- The upper tie of a welded jib truss: it holds up the outer end of a track rail.
- Datum: the corner where the front face of the jib's upright meets the rail's top.
- Upright: 80 mm wide. A lower brace takes its face up to 200 mm above the datum; the face ends at 307 mm.
- Rail: 48 mm wide, level. The trolley's outermost place is 1,815 mm out, and no more than 150 mm of rail may carry it beyond this part's landing.
- A 40 mm post stands on the rail 765 mm out and will be cut to meet this part's underside.
- Pull: about 3.5 kN at proof load.
- Upright, rail and post are painted steel, indoors; 60 a year.

The pull is light: 3.5 kN on the 359 mm² of a 40 × 40 × 2.5 tube is 10 MPa. The section is chosen for welding: 40 mm on a 48 mm rail leaves a rounded 4 mm shoulder each side for the weld. S355 hollow section is stock material.

The centreline starts 283 mm up the upright, between the brace and the top of the face, and falls at 10°. It lands from 1,490 to 1,709 mm out, so the trolley runs only 106 mm past it. At 11° from the same height it would land too short, with 265 mm of rail beyond it.

The upper end is mitred on the saw. The lower cut lies only 10° off the tube's length and is some 220 mm long, beyond our saw, so it is milled. It stops at a toe 2 mm thick, because a feather edge would burn away in welding.

The part in OpenSCAD (millimetres):

```openscad
// Top chord.

$fn = 96;

RAIL_Z = 2545;
RAIL_H = 44;
RAIL_TOP = RAIL_Z + RAIL_H;
TRUSS = 40;
TRUSS_WALL = 2.5;
TRUSS_R = 5;
TOE = 2;
CHORD_Z = 2872;
CHORD_SLOPE = 10;

module rounded_square(size, radius) {
    offset(r = radius) square(size - 2 * radius, center = true);
}

module hollow_section(size, wall, radius) {
    difference() {
        rounded_square(size, radius);
        rounded_square(size - 2 * wall, radius - wall);
    }
}

// Heel and toe of the long cut by which a sloping tube lands on the rail.
function scarf(height, slope) =
    [for (y = [-TRUSS / 2, TRUSS / 2 - TOE])
        [(height - RAIL_TOP + y * cos(slope)) / sin(slope), y]];

// Along x from its mitre on the upright; y is its upper side.
module sloping_tube(height, slope) {
    ends = scarf(height, slope);
    heel = ends[0];
    toe = ends[1];
    difference() {
        translate([-TRUSS, 0, 0])
            rotate([90, 0, 90])
                linear_extrude(TRUSS + toe[0])
                    hollow_section(TRUSS, TRUSS_WALL, TRUSS_R);

        // mitre on the upright
        rotate([0, 0, slope])
            translate([-2 * TRUSS, -TRUSS, -TRUSS])
                cube(2 * TRUSS);

        // scarf on the rail
        translate([heel[0], heel[1], 0])
            rotate([0, 0, slope])
                translate([-TRUSS, -2 * TRUSS, -TRUSS])
                    cube([toe[0] - heel[0] + 2 * TRUSS, 2 * TRUSS, 2 * TRUSS]);
    }
}

sloping_tube(CHORD_Z, CHORD_SLOPE);
```
